- Anchors one foot of a robot track to a concrete floor. It is grouted, and the foot above is then levelled on it.
- Datum: point where the foot's M16 levelling screw presses down. "Inward" is toward the bed's centre.
- Two M16 studs rise from the plate, 42 mm to each side of the datum along the bed, and pull up with 40 kN together.
- The foot overhead is 160 mm wide and runs from 236 mm inward to 29 mm outward. The beam on it covers 36 to 236 mm inward. From there a cross member, 100 mm wide, continues inward over the datum's line, 0 to 18 mm above the plate.
- M16 floor anchors must be drilled and tightened from above with the bed in place, but before the energy chain's trough is laid on the cross members. On one side of the bed it covers everything from about 290 mm inward.
- The plate may reach at most 144 mm outward.
- 1,440 a year, for dry indoor floors.

The anchors can only go where a drill reaches down past the foot, beam and cross member. One sits 49 mm outward. The other two sit 309 mm inward, 85 mm to each side, which puts them clear of the cross member.

That gives the outline: a strip 160 mm wide with a heel of 230 x 60 mm at its inner end, 418 mm long in all. It is laser-cut from 20 mm S235, with 18 mm anchor holes.

The two stud holes are tapped M16. No hole lies at the datum, so the levelling screw has solid steel to stand on.

Under a 40 kN lift the outer anchor takes 40 × 309 / 358 = 34.5 kN. At the stud holes the plate then sees 34,500 × 49 / (128 × 20² / 6) = 198 MPa. That is below yield but not by much, and the anchor must be chosen for this pull.

CAD program (build123d, mm):

```python
"""Floor plate. The origin is on the underside, 20 mm below the datum; +Y is outward.

FLOOR_OUT, HEEL_Y, BOLT_Y and the anchors' y are measured from the bed's centre line.
"""

from build123d import *

FOOT_W = 160
FOOT_T = 20
FLOOR_OUT = 610
HEEL_W, HEEL_L, HEEL_Y = 230, 60, 222  # the floor plate's inner end, anchored beside the cross member before the trough goes in
ANCHOR_D, ANCHORS = 18, [(0, 580), (-85, HEEL_Y), (85, HEEL_Y)]  # for M16 anchors
BOLT_Y = 531
HOLD_X = 42

with BuildPart() as plate:
    with BuildSketch():
        with Locations((0, (HEEL_Y + FLOOR_OUT) / 2 - BOLT_Y)):
            RectangleRounded(FOOT_W, FLOOR_OUT - HEEL_Y, 2)
        with Locations((0, HEEL_Y - BOLT_Y)):
            RectangleRounded(HEEL_W, HEEL_L, 10)
    extrude(amount=FOOT_T)
    with GridLocations(2 * HOLD_X, 0, 2, 1):
        Hole(16 / 2)
    with Locations(*[(x, y - BOLT_Y) for x, y in ANCHORS]):
        Hole(ANCHOR_D / 2)

result = plate.part
```
